A robot's turret must turn a full 360° and still meet a hard stop at both ends. This part is the loose stop between turret and base.

- It slides on a flat face of the base, in a straight open-ended groove 22.4 wide at the bottom, whose cheeks rise 46 above that face.
- A fixed 20 mm hardened pin crosses the groove 22 above the face and limits the travel to 100 mm.
- The turret's lug, at most 46 long along the groove, passes over the groove with its underside 52 above the face, and pushes the part from either side.
- In normal work the part only shifts to and fro.
- If the arm overruns at full speed, the part must absorb 7.8 kJ within 125 mm of further travel. The force must stay below 100 kN, so that pin and lug survive.
- After that it may be scrap, but must be easy to renew.

The energy and the force limit point to a part that tears in a controlled way. I plasma-cut it from 20 mm S690QL plate and mill the slot.

A foot 400 × 49 carries a dog 54 long, which rises to 80 and so meets the lug over 28 mm. A slot 23 wide and 120 long gives the 20 mm pin its 100 mm of travel. Beyond each end the slot goes on as a groove 9 deep from both faces, which leaves a 2 mm web. The pin tears it with 2.5 × 770 × 20 × 2 = 77 kN, and with 94 kN in the strongest plate of that grade (940 MPa). The 77 kN take 7.8 kJ in about 101 mm, and there are 127 mm of web at each end.

Rolled plate is never exactly 20 thick, so the second groove is milled to leave a web of 2 ± 0.1, not to a depth. At 2.1 the strongest plate tears with 99 kN, and at 1.9 the weakest takes 107 mm.

The dog must outlast the web. With the lug on its top edge it sees 77,000 × 31 / (20 × 54² / 6) = 246 MPa at its root, so the dog itself stays elastic.

What it stands on sets the foot's height and the steel. Above the open slot a foot 44 high would be only 10.5 deep, in a free strip 33 long on either side of the dog. In S355, with a 3 mm web that tears with 73 kN, the push would bend these strips with 73,500 × 41.25 / 87 × 16.5 / (20 × 10.5² / 6) = 1,565 MPa. S355 yields at 345, so the dog would tip over before the web tears.

At 49 the foot still clears the lug by 3, and the dog's root has a radius of only 3, which ends level with the lug's underside. Slot and grooves lie 22 above the face, like the pin, so the strips are 15.5 deep. They see 77,000 × 38.75 / 87 × 16.5 / (20 × 15.5² / 6) = 707 MPa as the tear starts: they yield at their surface, but don't fold.

As the pin tears on, the strip behind the dog grows from 33 to 134 long. At full yield the two strips then hold (2 + 2 × 54 / 134) × 690 × 20 × 15.5² / 4 = 2.3 kN·m, while a push on the dog's top edge brings 77,000 × 38.75 = 3.0 kN·m. So the dog leans, by about 1.5°, until it lies flat on the lug's side, which is cast with that draft. The push then acts about 66 above the face and brings 77,000 × 24.75 = 1.9 kN·m, which the strips hold, though it also pulls on the longer one with up to 77,000 / (20 × 15.5) = 248 MPa, and so takes up to 0.2 off their 2.3. That is a thin margin for a stop, so one slider must first be torn to the end on a press, in a groove and by a lug of the true shape.

The part in OpenSCAD (millimetres):

```openscad
/* Stop slider, drawn lying flat: y is its height above the base's face, x runs along the groove from the dog's middle, z through the plate. */

$fn = 96;
eps = 0.01;

J1_LUG = [54, 46];
SLIDER_FOOT = [400, 49];  // foot and dog: long and high
SLIDER_DOG = [54, 80];
SLIDER_T = 20;
SLIDER_PIN = [20, 80];
SLIDER_PIN_HEIGHT = 22;  // from the base's face to the middle of pin, slot and grooves; the foot is higher above them, to carry the dog
SLIDER_TRAVEL = J1_LUG[1] + SLIDER_DOG[0];
SLIDER_SLOT = SLIDER_PIN[0] + 3;
SLIDER_WEB = 2;  // the web is held to 0.1 either way, in S690QL
SLIDER_GROOVE = 374;
groove_depth = (SLIDER_T - SLIDER_WEB) / 2;

foot_bottom_r = 4;
foot_top_r = 8;
root_r = 3;
dog_top_r = 4;

// Slot milled along x, length measured over its round ends
module slot(length, width, depth) {
    linear_extrude(depth)
        hull()
            for (side = [-1, 1])
                translate([side * (length - width) / 2, 0])
                    circle(d = width);
}

module outline() {
    foot = SLIDER_FOOT[0];
    low = SLIDER_FOOT[1];
    dog = SLIDER_DOG[0];
    high = SLIDER_DOG[1];

    // foot
    hull()
        for (side = [-1, 1]) {
            translate([side * (foot / 2 - foot_bottom_r), foot_bottom_r])
                circle(foot_bottom_r);
            translate([side * (foot / 2 - foot_top_r), low - foot_top_r])
                circle(foot_top_r);
        }

    // dog
    hull() {
        translate([-dog / 2, low - 1])
            square([dog, 1]);
        for (side = [-1, 1])
            translate([side * (dog / 2 - dog_top_r), high - dog_top_r])
                circle(dog_top_r);
    }

    // the dog's root ends level with the lug's underside
    for (side = [0, 1])
        mirror([side, 0])
            difference() {
                translate([dog / 2 - eps, low - eps])
                    square(root_r + eps);
                translate([dog / 2 + root_r, low + root_r])
                    circle(root_r);
            }
}

difference() {
    linear_extrude(SLIDER_T)
        outline();

    translate([0, SLIDER_PIN_HEIGHT, 0]) {
        // grooves, one in each face
        for (z = [-eps, SLIDER_T - groove_depth])
            translate([0, 0, z])
                slot(SLIDER_GROOVE, SLIDER_SLOT, groove_depth + eps);

        // window through the web
        translate([0, 0, groove_depth - 1])
            slot(SLIDER_TRAVEL + SLIDER_PIN[0], SLIDER_SLOT, SLIDER_WEB + 2);
    }
}
```
